The front wheel of a 29 g toy jet hangs from this leg, which must soften landings and come out of its socket by hand. The socket's slot lies fore and aft in the belly and is 9 mm deep. Grooves 0.8 mm wide at its ends guide parts whose centres are 11 mm apart, and a tongue snaps under whatever crosses the slot's top. The axle lies 29.25 mm below the socket's mouth, crosswise. The wheel has a 0.9 mm bore and a hub 5.3 mm long, needs 0.3 mm of play, and is kept on by a cap that grips the last 3.2 mm. At rest the nose carries about 0.09 N. It rolls through wet grass and grit. Make 100,000 a year.

One piece of 0.7 mm stainless spring wire can be hook, leg, spring and axle at once, and a wire former bends it without further work. Stainless needs no plating in wet grass.

The top is a hook that fills the slot. Its free end slopes, so the hook is 0.5 mm too wide at the mouth and has to be squeezed in, which stops rattle. The straight bar across the top is what the tongue catches.

From there the leg drops straight down and turns sideways into the axle. All bends have a radius of 1.4 mm. A rearward force at the axle bends the wire at the socket's mouth. At 1,500 MPa it bears 50 N mm, or 1.7 N over 29 mm, and has then swung back by about 6 mm. A harder knock bends the leg, and fingers can straighten it.

CAD program (build123d, mm):

```python
"""Nose leg, in the aircraft's place: x runs to port, y aft from the tip of the nose, z up from the seam between the foam halves.
The socket's mouth is at z = -12.5."""

import math
from build123d import *

WIRE_D, WIRE_BEND = 0.7, 1.4
WHEEL_INSIDE, WHEEL_OUTSIDE = 1.3, 4  # the hub's ends, from the rim's middle
CAP_GRIP = 3.2
WHEEL_PLAY = 0.3
AXLE_END = WHEEL_OUTSIDE + WHEEL_PLAY + CAP_GRIP
WHEEL_OFFSET = WIRE_BEND + WHEEL_INSIDE  # from the leg's corner to the rim
NOSE_LEG_Y = 91
NOSE_AXLE_Z = -41.75
CROWN_WIDTH, CROWN_DEPTH = 11, 9  # the part of each leg in its socket
CROWN_SPLAY = 0.5  # free, a crown is this much narrower at its top and wider at the socket's mouth
NOSE_SOCKET_Z = -12.5


def tan(degrees):
    return math.tan(math.radians(degrees))


def nose_leg_corners():
    top, hook = NOSE_SOCKET_Z + CROWN_DEPTH - WIRE_D / 2, NOSE_LEG_Y - CROWN_WIDTH
    return [(0, hook - CROWN_SPLAY, NOSE_SOCKET_Z + 0.5), (0, hook + CROWN_SPLAY, top), (0, NOSE_LEG_Y, top), (0, NOSE_LEG_Y, NOSE_AXLE_Z),
            (WHEEL_OFFSET + AXLE_END, NOSE_LEG_Y, NOSE_AXLE_Z)]


corners = nose_leg_corners()

corners = [Vector(c) for c in corners]
with BuildPart() as wire:
    with BuildLine() as path:
        last = corners[0]
        for a, b, c in zip(corners, corners[1:], corners[2:]):
            before, after = (b - a).normalized(), (c - b).normalized()
            back_off = WIRE_BEND * tan(before.get_angle(after) / 2)
            Line(last, b - before * back_off)
            last = b + after * back_off
            TangentArc(b - before * back_off, last, tangent=before)
        Line(last, corners[-1])
    with BuildSketch(Plane(corners[0], z_dir=corners[1] - corners[0])):
        Circle(WIRE_D / 2)
    sweep(path=path.wire())

result = wire.part
```
